A small machining station has a tray that reaches out beyond its legs, and this part props the front edge of that overhang. Measure from the outer face of the front leg, at the underside of the motor bay. The tray's flat underside lies 332 mm higher and ends 445 mm out. A cross bar, 40 mm wide and 8 mm thick, meets the part from behind just under the tray, 385 to 425 mm out. The edge of a push-button bracket meets its front face about 200 to 230 mm out and 228 mm up. The front of the part should lie flush with the stand. Someone leaning on the corner adds 500 N to about 150 N of dead weight. Oil drips on it. Three are needed a year.

The 650 N acts straight down at the far end, and a straight strut at 36.7 degrees turns it into 650 / sin 36.7° = 1090 N of compression. A 65 × 50 × 5 mm angle in S235 has 550 mm² of section, so the stress is only 2 MPa. Welding and stiffness matter more than strength.

The angle is sawn from stock and mitred at both ends: upright against the leg, level under the tray. The 65 mm face stands flush with the front of the stand. The slanted cuts lengthen its seams to 81 mm at the leg and 109 mm under the tray. That face also gives the cross bar and the button bracket something flat to be welded to.

The 50 mm flange runs along the lower edge and points inward. It keeps the strut from bowing sideways and leaves the front smooth. Nothing is drilled.

CAD program (build123d, mm):

```python
"""Front brace. The origin is its front tip at the tray's far end, not the brief's datum at the leg:
z runs down the strut to the leg, x up across the 65 mm face, y inward."""

import math
from build123d import *

def sin(angle):
    return math.sin(math.radians(angle))


def cos(angle):
    return math.cos(math.radians(angle))


BAY_L = 545
STAND_L = 990
ANGLE = 50
STAND_Z = 850
BAY_Z = 518
BRACE_W, BRACE_T = 65, 5
BRACE_SLOPE = math.degrees(math.atan2(STAND_Z - BAY_Z, STAND_L - BAY_L))
BRACE_L = math.hypot(STAND_Z - BAY_Z, STAND_L - BAY_L)


def outline(points, r=0):
    """A polygon; a point may carry the radius of its corner."""
    with BuildSketch(mode=Mode.PRIVATE) as sketch:
        with BuildLine():
            Polyline(*[p[:2] for p in points], close=True)
        make_face()
        for p in points:
            if radius := (p[2] if len(p) > 2 else r):
                fillet(sketch.vertices().sort_by_distance((*p[:2], 0))[0], radius)
    face = sketch.sketch.face()
    return face if face.normal_at().Z > 0 else -face


def plate(plane, points, t, r=0, mode=Mode.ADD):
    """The polygon, drawn on that plane and extruded along its normal."""
    extrude(plane * outline(points, r), t, dir=plane.z_dir, mode=mode)


def angle_bar(w, h, t, length):
    plate(Plane.XY, [(0, 0), (w, 0), (w, t), (t, t), (t, h), (0, h)], length)


start = 90 - BRACE_SLOPE
end = -BRACE_SLOPE

with BuildPart() as piece:
    angle_bar(BRACE_W, ANGLE, BRACE_T, BRACE_L)
    split(bisect_by=Plane(origin=(0, 0, 0), z_dir=(-sin(start), 0, cos(start))))
    split(bisect_by=Plane(origin=(0, 0, BRACE_L), z_dir=(sin(end), 0, -cos(end))))

result = piece.part
```
